- Job: keeps fingers, weed and line out of a vertical thruster duct. The drone's carrying handle crosses the inlet above, so fingers come near it at every lift.
- Datum: the duct's axis, and the top of the lower ledge at z = 0.
- Duct: bore 79, split through its axis into two halves that close round the part.
- Ledges at z = 0 and z = 7 reach in to 76 across.
- Two pockets on the split, opposite each other: 4.2 wide, 2.9 high, centred at z = 5.5, cut through the 2.5 mm wall.
- Propeller blades start 97 mm below z = 0 and draw water through for up to 75 N of thrust, either way.
- Sea water and sun from above.
- Yearly number: 400.

The two duct halves can trap the part, so it needs no screws. A rim 78.7 across and 7 high fills the room between the ledges, and two keys, 4 wide and 2.6 high, enter the pockets and stop it turning.

All bars lie in the top 2.8 mm, as far from the blades as the rim allows: a hub of 22, a ring from 50 to 54, and twelve bars 2 mm wide that leave the hub at a slant. The openings are 10 mm wide outside the ring and up to about 11 inside it. A thin finger that gets in still has 100 mm to go. The price is flow, as rim and bars cover over a third of the bore.

It is moulded in ASA, in a plain two-part tool. ABS doesn't meet the brief's sun: it turns brittle in it, and the 2 mm bars that keep fingers out could then snap. ASA stands the sun and shrinks about as much, so the tool is the same for either. The rim's draft runs down from the key band, and everything draws along the axis.

The model, in build123d:

```python
"""Duct grille, moulded in ASA to stand the sun."""

import math
from build123d import *

WALL = 2.5
DRAFT = 1
DUCT_R = 39.5  # radius of the duct's bore
GRILLE_H = 7


def lean(depth, angle=DRAFT):
    return depth * math.tan(math.radians(angle))


def outline(points, plane=Plane.XY, radius=0):
    """A closed sketch through points; a point with a third number has a corner of that radius."""
    with BuildSketch(plane) as sketch:
        with BuildLine():
            Polyline([p[:2] for p in points], close=True)
        make_face()
        for p in points:
            if r := p[2] if len(p) > 2 else radius:
                fillet(sketch.vertices().sort_by_distance((*p[:2], 0))[0], r)
    return sketch.sketch


def profile(points):
    """The half section (r, z) of a round piece."""
    return outline(points, Plane.XZ)


def block(x, y, z):
    return Solid.make_box(x[1] - x[0], y[1] - y[0], z[1] - z[0], Plane((x[0], y[0], z[0])))


def duct_ring(height):
    """The rim of the grille, widest at its two keys."""
    r = DUCT_R - 0.15
    with BuildPart() as ring:
        revolve(profile([(r - 1.9, 0), (r - lean(height), 0), (r, height - 2.8), (r, height), (r - 2.2, height), (r - 2.2, height - 2.8)]), Axis.Z)
        for s in (-1, 1):
            add(block(sorted((s * (r - 1), s * (r + WALL))), (-2, 2), (height - 2.8, height - 0.2)))
    return ring.part


with BuildPart() as grille:
    add(duct_ring(GRILLE_H))
    with BuildSketch(Plane.XY.offset(GRILLE_H - 2.8)):
        Circle(27)
        Circle(25, mode=Mode.SUBTRACT)
        with PolarLocations(9, 12):
            Rectangle(34, 2, rotation=50, align=(Align.MIN, Align.CENTER))
        Circle(11)
        Circle(DUCT_R - 1, mode=Mode.INTERSECT)
    extrude(amount=2.8)

result = grille.part
```
